An hour plate on a sundial tilts about a hinge at its north edge, and this piece joins the two. Everything is measured from the hinge axis with the plate level; x is east along the axis, y north, z up.

The plate's underside is at z = 8.5. It is 1.52 mm thick, with holes for M2 x 4 screws at (±4, -5). The bracket's fork is open from x = -3.5 to 3.5, with its floor 3.4 mm below the axis and reaching to y = 3. A 3.05 mm shank runs through. Springs need the eastern 2 mm of the fork and press westward with 75 N; this piece rubs on the west side.

A compass bezel comes to y = -7, its top at z = 5.8. The plate must tilt at least 60° and stop before 100°, where a finger may push 5 N at 62.5 mm. 1,000 a year; no magnetic metal.

The piece is a small table on a tongue, milled from one brass bar and nickel plated, so there is no joint between table and tongue to work loose. The nickel must be electroless, with at least 11% phosphorus, and left unbaked: ordinary nickel plate is magnetic.

The tongue is 5 mm wide and set 1 mm west of centre. It lies flat on the west side of the fork and leaves the springs their 2 mm. Around the axis it is rounded to 3 mm radius, 0.4 mm clear of the floor. The 3.1 mm bore runs on the shank with 0.05 mm of play and has 1.45 mm of wall.

Its flat back, 3 mm behind the axis, meets the edge of the floor at 97°. There the 5 N push becomes 5 × 62.5/3.4 = 92 N, spread over the 5 mm width.

The table is 13 by 11 mm and 2 mm thick: five pitches of thread for each M2 screw, and 0.7 mm of air over the bezel. The two north corners are rounded to 2 mm.

CAD program (CadQuery, mm):

```python
"""Hinge leaf. Its origin is on the hinge's axis."""

import cadquery as cq

M2 = 2
SCREW_SPAN = 8
PLATE_Z = 13.7
LEAF_SCREW_Y = 25
HINGE_Y, HINGE_Z = 30, 5.2  # the hinge's axis; like PLATE_Z and LEAF_SCREW_Y, from the middle of the top of the sundial's base
HINGE_SLOT = 7
KNUCKLE_R = 3
LEAF_W, LEAF_L, LEAF_T, LEAF_TONGUE, LEAF_RISE = 13, 11, 2, 5, PLATE_Z - HINGE_Z
LEAF_TONGUE_X = (LEAF_TONGUE - HINGE_SLOT) / 2  # it lies against the west ear
HINGE_BORE = 3.1
PAIR = (-SCREW_SPAN / 2, SCREW_SPAN / 2)
LEAF_SCREWS = [(s, LEAF_SCREW_Y) for s in PAIR]

leaf = (
    cq.Workplane("XY", origin=(0, KNUCKLE_R - LEAF_L / 2, LEAF_RISE - LEAF_T))
    .box(LEAF_W, LEAF_L, LEAF_T, centered=(True, True, False))
    .edges("|Z and >Y")
    .fillet(LEAF_T)
    .faces(">Z")
    .workplane(origin=(0, 0, 0))
    .pushPoints([(x, y - HINGE_Y) for x, y in LEAF_SCREWS])
    .hole(M2)
)

tongue = (
    cq.Workplane("YZ", origin=(LEAF_TONGUE_X - LEAF_TONGUE / 2, 0, 0))
    .moveTo(-KNUCKLE_R, LEAF_RISE)
    .lineTo(-KNUCKLE_R, 0)
    .threePointArc((0, -KNUCKLE_R), (KNUCKLE_R, 0))
    .lineTo(KNUCKLE_R, LEAF_RISE)
    .close()
    .moveTo(0, 0)
    .circle(HINGE_BORE / 2)
    .extrude(LEAF_TONGUE)
)

result = leaf.union(tongue)
```
